A compression spring keeps a pinion pressed into its rack. An M8 cap screw runs through the middle of the spring and pulls on its free end. I need the piece between screw head and spring.

The spring is 19 mm outside, wound from 3.5 mm wire, so 12 mm inside. The screw's head is 13 mm across. The spring pushes with 660 N as set, and with about 900 N when the pinion is forced 2 mm out of mesh. The screw is turned to set the spring, so the head rubs on this piece while it is under load. The spring has to stay centred and must not touch the thread. Dusty room, no oil. Three a machine, 360 a year.

The screw's head is only 1 mm wider than the inside of the spring, so on its own it would catch the wire by half a millimetre a side and slip through. The seat bridges that with a 19 mm flange, as wide as the spring and 4 mm thick.

Below the flange a spigot, 11.6 mm across and 4 mm long, enters the spring with 0.4 mm of play. It centres the spring and holds it off the screw. A 0.5 mm chamfer helps it in. The bore is 8.5 mm for the M8. The fillet under an M8 head reaches up to 9.2 mm across, so on a sharp edge the head would ride on the edge and not on the flat. The bore therefore has a 0.5 mm chamfer at the head's end, 9.5 mm across.

The head turns on the flange under load, so the seat is C45 steel, blackened and then waxed against rust: the black layer alone hardly stops it, and oil would hold the dust. With the bore chamfered, the head presses at 900 N on 62 mm² with 14.5 MPa. All faces are round about one axis, so it is turned from bar.

The part in CadQuery (millimetres):

```python
"""Spring seat."""

import cadquery as cq

LEAD_IN = 0.5
SPRING_D = 19
SPRING_SEAT_T, SPRING_SPIGOT_D, SPRING_SPIGOT_L, SPRING_SEAT_BORE = 4, 11.6, 4, 8.5


def turned(profile):
    """A body of revolution about z, from (diameter, z) corners."""
    return cq.Workplane("XZ").polyline([(d / 2, z) for d, z in profile]).close().revolve(360, (0, 0), (0, 1))


tip, c = -SPRING_SPIGOT_L, LEAD_IN

result = turned([(SPRING_SEAT_BORE, tip), (SPRING_SPIGOT_D - 2 * c, tip), (SPRING_SPIGOT_D, tip + c), (SPRING_SPIGOT_D, 0), (SPRING_D, 0), (SPRING_D, SPRING_SEAT_T),
                 (SPRING_SEAT_BORE + 2 * c, SPRING_SEAT_T), (SPRING_SEAT_BORE, SPRING_SEAT_T - c)])  # this chamfer clears the fillet under the screw's head
```
